The upper arm of our palletizing robot is a hollow section, 200 x 120 mm with 8 mm walls and inner corners of about 8 mm radius. Its end is coped to a steel ring of 280 mm outside diameter that houses the elbow. The ring's axis stands square to the tube's broad walls. The seam between them is welded right through from outside and sees millions of load cycles.

The root gap is 1.5 mm. Something must close it from inside and hold tube and ring that far apart while they are tacked. Nobody can reach in once the ring is in place.

Design that piece. It goes into the tube's end before the ring, and stays there for good. Two of them, one from either broad wall, should cover the whole outline. We need 300 a year.

The backing has to touch two things at once: the tube's inner walls and the ring's round rim. A shallow channel does both, if its front edge follows the ring across the bends and along the legs too. I laser cut it from 4 mm S235, which welds like its neighbours, and bend up two legs.

The web is a strip 18 wide, cut to the ring's own radius of 140. When it lies on the ring and the tube is coped to 141.5, the gap is 1.5 without a gauge, and 16.5 of strip lies under the tube's wall.

Across the legs the channel measures 183.6, in a tube that is 184 wide inside, so it slides in with 0.2 a side if the tube is true to size. A hollow section may be over 1 mm narrower, so each batch of tubes is measured inside, and bends and leg height are set to suit. The model still has both for a tube that is true to size. The bends have an outside radius of 8, to follow the tube's corners. Each channel is 51.8 high. Two make 103.6 of the 104 available, and their legs all but meet at the middle of the narrow walls.

The ring curves away from the bends. A front edge that runs straight across them ends up 6.4 off the ring and leaves the root open at all four corners of the tube. Legs that touch the ring with their inner edge only are no better. Their outer face stands 3.4 off it and begins 1 behind the tube's end, so the root along the narrow walls has nothing under it.

So the blank's front edge reaches forward until the outer face of bends and legs meets the ring: by 0 rising to 6.4 across each bend, and by the same 6.4 all along the legs. The legs' outer face now begins 2.3 in front of the tube's end, and the pair backs the whole outline but for the 0.4 between their legs. After bending, the inside of that edge is ground to lie on the ring, which takes a bevel of about 40 degrees on the legs.

The part in OpenSCAD (millimetres):

```openscad
// Housing backing.

$fn = 360;

WELD_PLAY = 0.4;
UPPER_DEEP = 200;
UPPER_WIDE = 120;
UPPER_WALL = 8;
BACKING = 4;
BACKING_WIDE = 18;
HOUSING_D = 280;
BACKING_WEB = (UPPER_DEEP - WELD_PLAY) / 2 - UPPER_WALL - 2 * BACKING;
BACKING_LEG = (UPPER_WIDE - WELD_PLAY) / 2 - UPPER_WALL - 2 * BACKING;
eps = 0.01;

function leg_of(radius, other) = sqrt(pow(radius, 2) - pow(other, 2));

// How far from the ring's axis a backing's bends and legs begin, before the ring is cut out of them, and end.
function backing_edges(ring_d) = [
    leg_of(ring_d / 2, UPPER_DEEP / 2),
    leg_of(ring_d / 2 + BACKING_WIDE, BACKING_WEB)
];

function bend_point(r, a) = [BACKING_WEB + r * sin(a), 2 * BACKING - r * cos(a)];

module backing_web(ring_d) {
    intersection() {
        circle(r = ring_d / 2 + BACKING_WIDE);
        translate([0, -BACKING_WEB]) square([ring_d, 2 * BACKING_WEB]);
    }
}

// Bend and leg in section, reaching a little into the web
module bend_and_leg() {
    top = 2 * BACKING + BACKING_LEG;
    step = 3.75;
    polygon(concat(
        [[BACKING_WEB - eps, 0]],
        [for (a = [0 : step : 90]) bend_point(2 * BACKING, a)],
        [[BACKING_WEB + 2 * BACKING, top], [BACKING_WEB + BACKING, top]],
        [for (a = [90 : -step : 0]) bend_point(BACKING, a)],
        [[BACKING_WEB - eps, BACKING]]
    ));
}

module backing(ring_d) {
    edges = backing_edges(ring_d);
    start = edges[0];
    end = edges[1];

    difference() {
        union() {
            for (side = [0, 1])
                mirror([0, side, 0])
                    translate([start, 0, 0])
                        rotate([90, 0, 90])
                            linear_extrude(end - start) bend_and_leg();
            linear_extrude(BACKING) backing_web(ring_d);
        }
        // bends and legs lie on the ring with their whole thickness
        cylinder(d = ring_d, h = UPPER_WIDE, center = true);
    }
}

backing(HOUSING_D);
```
